A servo motor turns a robot's forearm through two gear stages, and this wheel is the driven gear of the first, slowing the motor nine times. Its pinion has 12 teeth of module 0.6, a profile shift of +0.4 and 20° flanks, at a centre distance of 35.96 mm. The wheel sits on a 15.02 mm shaft with a 3 mm key, between the end of the next pinion's teeth and the inner ring of a 15 × 32 × 9 mm ball bearing, 8.5 mm apart. The chamber round it is 68 mm across. It passes up to 10 N m in both directions at about 230 rpm, in oil, and 1,200 are needed each year.

Nine times 12 teeth gives 108. A profile shift of −0.4 offsets the pinion's +0.4 and keeps the centre distance. The tip diameter comes to 65.5 mm, which leaves 1.2 mm to the chamber wall.

At 10 N m the tooth force is 10 / 0.0324 = 310 N. Spread over a face of 7 mm, that asks roughly 200 MPa at the root, so the width is ample. The teeth are case-hardened for wear, since the load reverses all day. The blank is turned, the keyway broached and the teeth hobbed; after hardening, the bore is ground.

The remaining 1.5 mm of length is a hub of 21 mm diameter. It touches the bearing's inner ring only and holds the teeth clear of the outer one. The 15.00 mm bore is a press fit on the shaft, backed by the key.

The model, in FreeCAD:

```python
"""Roll first wheel. z runs along the shaft: the next pinion's teeth end at z = 22.5, and the bearing's inner ring starts at z = 31."""

import math
import FreeCAD as App
import Part
from FreeCAD import Vector


def polar(r, angle, about=(0, 0)):
    return about[0] + r * math.cos(math.radians(angle)), about[1] + r * math.sin(math.radians(angle))


LEAD = 0.5  # lead-in chamfer of seats and shaft ends
ROLL_FIRST_WHEEL = (0.6, 108, -0.4)
BACKLASH = 0.05


def tip(gear):
    return gear[0] * (gear[1] + 2 + 2 * gear[2])


CASE_X = 31
ROLL_SHAFT_D = 15
ROLL_FIRST_X = (22.5, 29.5)


def stepped(steps, inside=False, sharp=0):
    """The points (radius, z) of steps (diameter, from, to), with a lead-in on every corner that stands out."""
    way, points = -1 if inside else 1, []
    for k, (d, z0, z1) in enumerate(steps):
        for z, near, along in ((z0, steps[k - 1][0] if k else None, 1), (z1, steps[k + 1][0] if k + 1 < len(steps) else None, -1)):
            rise = LEAD * 2 if near is None else way * (d - near) / 2
            c = min(rise if rise < 1 else LEAD, (z1 - z0) / 2.5) if rise > 0 and d != sharp else 0
            points += [(d / 2 - way * c, z), (d / 2, z + along * c)][::along] if c else [(d / 2, z)]
    return [p for k, p in enumerate(points) if not k or math.dist(p, points[k - 1]) > 1e-6]


def turned(outside, inside=(), sharp=0, ramp=0):
    """Revolves steps (diameter, from, to) about z, less the steps of a through bore; ramp: the length of a 30 degree lead-in for a seal's lip, at the lower end if negative."""
    outer = stepped(outside, sharp=sharp)
    if ramp:
        end = -1 if ramp > 0 else 0
        r, z = outside[end][0] / 2, outer[end][1]
        outer[end], outer[1 if ramp < 0 else -2] = (r - abs(ramp) * math.tan(math.radians(30)), z), (r, z - ramp)
    inner = stepped(inside, True) if inside else [(0, outer[0][1]), (0, outer[-1][1])]
    points = [Vector(r, 0, z) for r, z in outer + inner[::-1]]
    section = Part.Face(Part.makePolygon(points + points[:1]))
    return section.revolve(Vector(0, 0, 0), Vector(0, 0, 1), 360)


def keyway(shape, bore, width, z0, z1):
    """DIN 6885 hub keyway toward +x."""
    reach = bore / 2 + 0.46 * width
    return shape.cut(Part.makeBox(reach, width, z1 - z0, Vector(0, -width / 2, z0)))


def half_tooth(module, teeth, shift, r):
    """Half the angle of an involute tooth at radius r; 20 degrees."""
    alpha, pitch = math.radians(20), module * teeth / 2
    at = math.acos(min(1, pitch * math.cos(alpha) / r))
    return module * (math.pi / 2 + 2 * shift * math.tan(alpha) - BACKLASH) / 2 / pitch + math.tan(alpha) - alpha - math.tan(at) + at


def hobbed(shape, gear, z0, z1):
    """Cuts the gaps of a spur gear; one tooth points to +x."""
    module, teeth, shift = gear
    root, top = module * (teeth / 2 + shift - 1.25), tip(gear) / 2 + 0.02
    foot = max(root, module * teeth / 2 * math.cos(math.radians(20)))
    arcs = 2 if teeth < 20 else 1  # to a flank
    radii = [root, *(foot + (top - foot) * (k / 2 / arcs) ** arcs for k in range(2 * arcs + 1))]
    flank = [Vector(*polar(r, math.degrees(half_tooth(*gear, r)) - 180 / teeth), z0) for r in radii]
    other = [Vector(p.x, -p.y, z0) for p in flank]
    edges = [Part.Arc(*flank[k:k + 3]).toShape() for k in range(1, 2 * arcs, 2)]
    edges += Part.makePolygon([flank[-1], Vector(top + module, 0, z0), other[-1]]).Edges
    edges += [Part.Arc(*other[k:k + 3][::-1]).toShape() for k in range(2 * arcs - 1, 0, -2)]
    edges += Part.makePolygon([other[1], other[0], flank[0], flank[1]] if foot > root else [other[0], flank[0]]).Edges
    gap = Part.Face(Part.Wire(edges)).extrude(Vector(0, 0, z1 - z0))
    gaps = [gap.rotated(Vector(0, 0, 0), Vector(0, 0, 1), (k + 0.5) * 360 / teeth) for k in range(teeth)]
    return shape.cut(gaps)


start, end = ROLL_FIRST_X
wheel = turned([(tip(ROLL_FIRST_WHEEL), start, end), (21, end, CASE_X)], [(ROLL_SHAFT_D, start, CASE_X)], sharp=tip(ROLL_FIRST_WHEEL))
wheel.rotate(Vector(0, 0, 0), Vector(0, 0, 1), 180 / ROLL_FIRST_WHEEL[1])  # puts the seam into a gap, so that no tooth is split
wheel = keyway(wheel, ROLL_SHAFT_D, 3, start, CASE_X)
wheel = hobbed(wheel, ROLL_FIRST_WHEEL, start, end)

result = wheel
Part.show(result)
```
